A laser diode has to be pressed hard onto its seat so that its heat can leave, and its temperature has to be read close by. This ring does both jobs, one per machine.

Datum: the upper face of the diode's flange, z upward. The flange is 9 mm across and stands 0.3 mm out of its pocket. Two leads, 0.6 mm thick and 2.54 mm apart, rise from its middle. Round it is a copper barrel with an M12 x 0.5 internal thread from z = 0.7 up to the barrel's end at z = 6.5. A tube crosses above at z = 18.

The temperature sensor is a glass bead, 1.4 mm across and 3 mm long, glued in. The diode may reach 60 °C. The repair bench must be able to undo the ring from above, with the leads in place.

Fine threads, small holes and a need to conduct heat to the sensor all suit brass, turned and threaded from bar.

The nose is 8.6 mm across and 1.5 mm long. It's smaller than the 9 mm flange, so it presses on the diode alone and can't catch the pocket's rim. The M12 x 0.5 thread starts above it with a 0.4 mm chamfer, and the ring ends flush with the barrel at 6.5 mm. A 5 mm bore leaves the two leads about 0.9 mm of room on each side.

There's no space for a hexagon inside the barrel, so a pin spanner turns the ring by two holes, 1.5 mm across and 8.2 mm apart. They sit midway between bore and thread, with about 0.9 mm of metal on either side. They're 3.5 mm deep, and after tightening one of them takes the sensor's bead. That puts it about 3.5 mm above the diode's flange without another hole. To undo the ring, the bench first picks out the bead.

The part in CadQuery (millimetres):

```python
"""Diode retainer. Its nose, at z = 0, clamps the diode's flange; a pin spanner turns it, and one of the spanner's holes then takes the thermistor."""

import cadquery as cq

LEAD_IN = 0.4
BARREL_L = 40
DIODE_T = 1.5
DIODE_SEAT = 32
RETAINER_THREAD = 12
RETAINER_BORE = 5
RETAINER_NOSE = (8.6, 1.5)
RETAINER_L = BARREL_L - DIODE_SEAT - DIODE_T
SPANNER_HOLES, SPANNER_D, SPANNER_DEEP = [(-4.1, 0), (4.1, 0)], 1.5, 3.5


r, nose, bore = RETAINER_THREAD / 2, RETAINER_NOSE[0] / 2, RETAINER_BORE / 2
retainer = (
    cq.Workplane("XZ")
    .polyline([(bore, 0), (nose, 0), (nose, RETAINER_NOSE[1]), (r - LEAD_IN, RETAINER_NOSE[1]), (r, RETAINER_NOSE[1] + LEAD_IN), (r, RETAINER_L), (bore, RETAINER_L)])
    .close()
    .revolve(360, (0, 0), (0, 1))
    .copyWorkplane(cq.Workplane("XY", origin=(0, 0, RETAINER_L)))
    .pushPoints(SPANNER_HOLES)
    .hole(SPANNER_D, SPANNER_DEEP)
)

result = retainer
```
